This piece connects a flat valve case to a CF100 flange, and its inner end is the seat for the valve's gate.

- Datum: the case plate's outer face, z = 0. The plate is 304, 3 mm thick, with a 116.2 mm hole.
- Mating face at z = 21.2 mm, to the CF100 standard: 151.6 mm outside, 16 × M8 on 130.2 mm, gasket recess 120.7 mm, knife edge 115.5 mm. Copper gaskets measure up to 120.6 mm.
- Clear bore 101.6 mm.
- Seat level with the plate's inner face, z = −3 mm. A 4 mm O-ring cord lands on a 108 mm circle with about 1,250 N.
- The joint to the plate must be vacuum-tight and stand 150 °C.
- Helium must reach the gasket from outside for leak tests.
- 800 a year, two per valve.

Nearly every surface is round about one axis, so I turn the flange from 304, which brazes to the plate and expands with it.

A spigot of 116 mm fills the plate's hole with 0.1 mm all round for the braze. It is 3 mm long, so its end lies level with the plate inside. After the edge breaks it offers a flat from 102.6 to 115 mm, which holds the O-ring's 108 mm circle. It is finished to Ra 0.8.

The knife's tip lies 0.69 mm below the face, with a 20° flank and a 0.1 mm radius. The flank runs down into a 1 mm wide relief, so the gasket rests on the knife and keeps the whole recess wall to centre it.

The M8 threads are 16 mm deep, two diameters, and end 5.2 mm short of the brazed face. Two grooves, 1.5 mm wide and 1 mm deep, lead helium between the bolts to the gasket.

The part in CadQuery (millimetres):

```python
"""Port flange."""

from math import radians, tan
import cadquery as cq

BORE, FACE_TO_FACE = 101.6, 75.4
CF_OD, CF_PCD, CF_HOLES, CF_THREAD = 151.6, 130.2, 16, 8
CF_RECESS, CF_RECESS_DEPTH = 120.7, 1.3
CF_KNIFE, CF_KNIFE_DEPTH, CF_KNIFE_ANGLE = 115.5, 0.65, 20
CF_KNIFE_R = 0.1  # the tip's radius; diameter and depth count to the sharp corner
LEAK_GROOVE_W, LEAK_GROOVE_DEPTH = 1.5, 1
DEBURR = 0.2  # edge break on recesses, grooves and tapped holes
CF_RELIEF_W = 1
CF_THREAD_L = 16  # the threads end clear of the brazed face
SPIGOT_D = 116
CASE_T = 33
WALL = 3  # the case plate's thickness, and so the spigot's length
CF_T = (FACE_TO_FACE - CASE_T) / 2
EDGE_BREAK = 0.5
M8_CORE = 6.8


def rim(d, *heights):
    """A filter for the round edges of one diameter at the given heights."""
    return lambda e: (
        e.geomType() == "CIRCLE"
        and abs(2 * e.radius() - d) < 0.001
        and any(abs(e.Center().z - z) < 0.001 for z in heights)
    )


def flank_depth(radius):
    return CF_KNIFE_DEPTH + (radius - CF_KNIFE / 2) * tan(radians(CF_KNIFE_ANGLE))


def gasket_seat():
    """Section of the CF gasket's recess with its knife edge, as (radius, height)."""
    floor, knife, wall = CF_T - CF_RECESS_DEPTH, CF_KNIFE / 2, CF_RECESS / 2
    relief, foot = wall - CF_RELIEF_W, CF_T - flank_depth(wall)
    return [(BORE / 2, CF_T), (BORE / 2, floor), (knife, floor), (knife, CF_T - CF_KNIFE_DEPTH),
            (relief, CF_T - flank_depth(relief)), (relief, foot), (wall, foot), (wall, CF_T)]


spigot = cq.Workplane("XY").circle(SPIGOT_D / 2).circle(BORE / 2).extrude(-WALL)
seat = cq.Workplane("XZ").polyline(gasket_seat()).close().revolve(360, (0, 0, 0), (0, 1, 0))

flange = cq.Workplane("XY").circle(CF_OD / 2).circle(BORE / 2).extrude(CF_T).union(spigot).cut(seat)

outer_rims = rim(CF_OD, 0, CF_T)
bore_rims = rim(BORE, -WALL, CF_T - CF_RECESS_DEPTH)
spigot_rim = rim(SPIGOT_D, -WALL)
flange = (
    flange.edges()
    .filter(lambda e: outer_rims(e) or bore_rims(e) or spigot_rim(e))
    .chamfer(EDGE_BREAK)
)
flange = flange.edges().filter(rim(CF_RECESS, CF_T)).chamfer(DEBURR)
flange = flange.edges().filter(rim(CF_KNIFE, CF_T - CF_KNIFE_DEPTH)).fillet(CF_KNIFE_R)

flange = (
    flange.copyWorkplane(cq.Workplane("XY", origin=(0, 0, CF_T)))
    .polarArray(CF_PCD / 2, 0, 360, CF_HOLES)
    .cskHole(CF_THREAD, CF_THREAD + 2 * DEBURR, 90, depth=CF_THREAD_L)
    .polarArray(CF_PCD / 2, 0, 360, CF_HOLES)
    .hole(M8_CORE)
    .polarArray(CF_PCD / 2 + 3, 180 / CF_HOLES, 360, 2)
    .rect(18, LEAK_GROOVE_W)
    .cutBlind(-LEAK_GROOVE_DEPTH)
)
flange = flange.faces(">Z").edges("%LINE").chamfer(DEBURR)

result = flange
```
